- Reaches back from a moving head's mast to tow the end of its energy chain.
- Datum: y = 0 on the mast's rear face, z = 0 on the underside of the chain's end bracket.
- Mast: aluminium flat, 40 wide and 20 thick, open to the front.
- Chain bracket: 50 wide, centred on y = 192, with two M5 holes 32 apart along y.
- Another head's chain passes beneath, from y = 67 to 117; its top is at z = -25.
- Loads: about 30 N down from chain and hoses, 20 N sideways as the head moves.
- Six a year.

The other chain leaves 25 mm under the bracket. A bar 20 mm high clears it by 5 mm, and that settles the height. The width of 30 mm fits on the mast and resists the sideways pull.

Strength is no issue: 30 N x 192 mm over a section modulus of 2000 mm³ is 3 N/mm². The joint matters more. Two M5 screws, 16 mm apart, come through the mast into threads 13 mm deep in the bar's end. Prising over the lower edge, the weight pulls each with about 290 N.

The bar is 218 mm long, so the whole 50 mm bracket lies on it, and its two M5 threads go right through. Standard 30 x 20 aluminium flat only needs sawing, drilling and tapping. It is tumbled and black anodised, and adds little to the mass that the head moves.

The model, in CadQuery:

```python
"""Long chain arm. Here z = 0 is at half the bar's height, 10 below the underside of the chain's bracket."""

import cadquery as cq

BLOCK_25 = (40, 5.5, 48, 48, 10, 84, 58, 35, 35, 6, 8)
BEAM_FACE = 1630
HEAD_CHAINS = [(1690, 63, -650, -490, -735), (1790, 88, -140, 95, -245), (1690, 63, 340, 790, 250), (1790, 88, 875, 1285, 780)]
CHAIN_HOLES = (-16, 16)
CHAIN_ARM = (30, 20)
HEAD_SEAT = (420, 12, (-17, 13))
HEAD_RAIL_V = 148
BIT_Y = BEAM_FACE - HEAD_SEAT[1] - HEAD_RAIL_V
PLATE_BACK = HEAD_RAIL_V - BLOCK_25[0]
MAST = (40, 20, 360)
CHAIN_ARM_Y0, CHAIN_ARM_HOLES = BIT_Y + PLATE_BACK + MAST[1], (-8, 8)
COARSE = {3: 0.5, 4: 0.7, 5: 0.8, 6: 1, 8: 1.25, 10: 1.5, 12: 1.75, 16: 2}


def core(m, pitch):
    return round(m - pitch + 0.01, 1)


def blind_tapped(m, depth):
    """A blind tapped hole along +y. It ends in the drill's point, under a thread after three pitches of core."""
    pitch = COARSE[m]
    r = core(m, pitch) / 2
    end = depth + 3 * pitch
    half = [(0, 0), (m / 2, 0), (m / 2, depth), (r, depth), (r, end), (0, end + 0.6 * r)]
    return cq.Workplane("XY").polyline(half).close().revolve(360, (0, 0, 0), (0, 1, 0))


reach = HEAD_CHAINS[1][0] - CHAIN_ARM_Y0

width, height = CHAIN_ARM
arm = (
    cq.Workplane("XY")
    .box(width, round(reach) + 26, height, centered=(True, False, True))
    .faces(">Z")
    .workplane(origin=(0, 0, 0))
    .pushPoints([(0, reach + y) for y in CHAIN_HOLES])
    .hole(5)
)
for x in CHAIN_ARM_HOLES:
    arm = arm.cut(blind_tapped(5, 13).translate((x, 0, 0)))

result = arm
```
